The cable from an air conditioner to its outdoor unit ends at a terminal strip. This part holds the cable's sheath, so that a pull on it never reaches the wires.

- It spans two posts on the terminal cover. They are 20 mm apart, 6 mm across and 8.4 mm high, each with a pilot hole for a 2.9 mm screw.
- The cable runs between the posts, flat on the cover.
- Installers use either a round cable of 9.2 mm or a flat one of 6.6 × 14 mm. Both must be held with the same parts.
- The pull is 100 N.
- A lid closes the space 16.5 mm above the cover.
- Mains wires are close by, so it must not carry a flame.
- 200,000 a year.

The two cables differ by 2.6 mm in thickness, so the clamp has two faces. Flat side down, it closes to the posts' 8.4 mm and squeezes the round cable by 0.8 mm. Turned over, a rib 2.6 mm high leaves 5.8 mm and squeezes the flat cable by the same 0.8 mm. The installer cannot lose a spare insert, because there is none.

The bar is 27 × 8 × 3 mm, with two 3.2 mm holes 20 mm apart. The rib is 13 mm long, so it enters the 14 mm between the posts. With the rib upward the clamp reaches 14 mm, which clears the lid.

The posts stop the bar, so the squeeze does not depend on how hard the screws are driven. It is moulded in flame-retardant ABS. Whether the grip holds 100 N on both sheaths is to be tested.

The model, in CadQuery:

```python
"""Cable clamp. Its flat side grips a round cable of 9.2; turned over, its rib grips a flat one of 6.6 x 14."""

import cadquery as cq

DRAFT = 0.6
SMALL_CLEAR = 3.2

CLAMP_SCREWS = [(s * 10, 0) for s in (-1, 1)]

plate = cq.Sketch().rect(27, 8).vertices().fillet(2)
rib = cq.Workplane("XY", origin=(0, 0, 3)).rect(13, 3).extrude(2.6, taper=DRAFT)
holes = cq.Workplane("XY").pushPoints(CLAMP_SCREWS).circle(SMALL_CLEAR / 2).extrude(3)

clamp = (
    cq.Workplane("XY")
    .placeSketch(plate)
    .extrude(3, taper=DRAFT)
    .union(rib)
    .cut(holes)
)

result = clamp
```
